Two rockers, one at each fork of a pallet truck, must turn together so that both forks' rollers go down at the same rate. Design the member that ties them.

- Each rocker is a pair of 12 mm steel plates. Measured from the truck's middle, they stand at 218.5 to 230.5 mm and 272.5 to 284.5 mm on each side.
- Each plate offers a round lobe, 60 mm across, for the joint. A hole of up to 42 mm may be cut in it.
- The member swings with the rockers through 51°. It may reach 320 mm from the middle.
- Steady torque between the rockers: 150 N·m, with the load 50 mm off centre.
- Momentary torque: 760 N·m, when one fork's rollers carry everything over a floor joint.
- It works near the floor, in dust.
- 200 a year.

The load is torsion, so a round tube is the right section. I take precision tube of 34 × 4 mm in S355. Its torsional section modulus is 5,080 mm³, so the steady 150 N·m gives 30 MPa and the momentary 760 N·m gives 150 MPa.

Stiffness matters as well. Over the 437 mm between the inner plates, the steady torque twists the tube by about half a degree, so an off-centre load hardly tilts the forks.

At 34 mm the tube leaves nearly 13 mm of metal round its hole in each lobe. It passes through all four plates in one piece, which holds their lobes in line for welding. The plates can still turn on a round tube, so a jig through their pin holes must set their angle until they are welded. It is 581 mm long and stands 6 mm proud of the outer plates, room for a fillet weld all round.

Sawing to length is the only work on it. It is powder-coated with the rockers.

The model, in CadQuery:

```python
"""Rocker tube."""

import cadquery as cq

FORK_W = 182
FORK_SPAN = 685
FORK_X = (FORK_SPAN - FORK_W) / 2
ROCKER_TUBE = (34, 4)
ROD_W = 40
LUG_T = 12
LUG_PLAY = 1
CRANK_IN = ROD_W / 2 + LUG_PLAY  # half the gap between a rocker's two plates
CRANK_OUT = CRANK_IN + LUG_T


across, wall = ROCKER_TUBE
tube = (
    cq.Workplane("YZ")
    .circle(across / 2)
    .circle(across / 2 - wall)
    .extrude(FORK_X + CRANK_OUT + 6, both=True)
)

result = tube
```
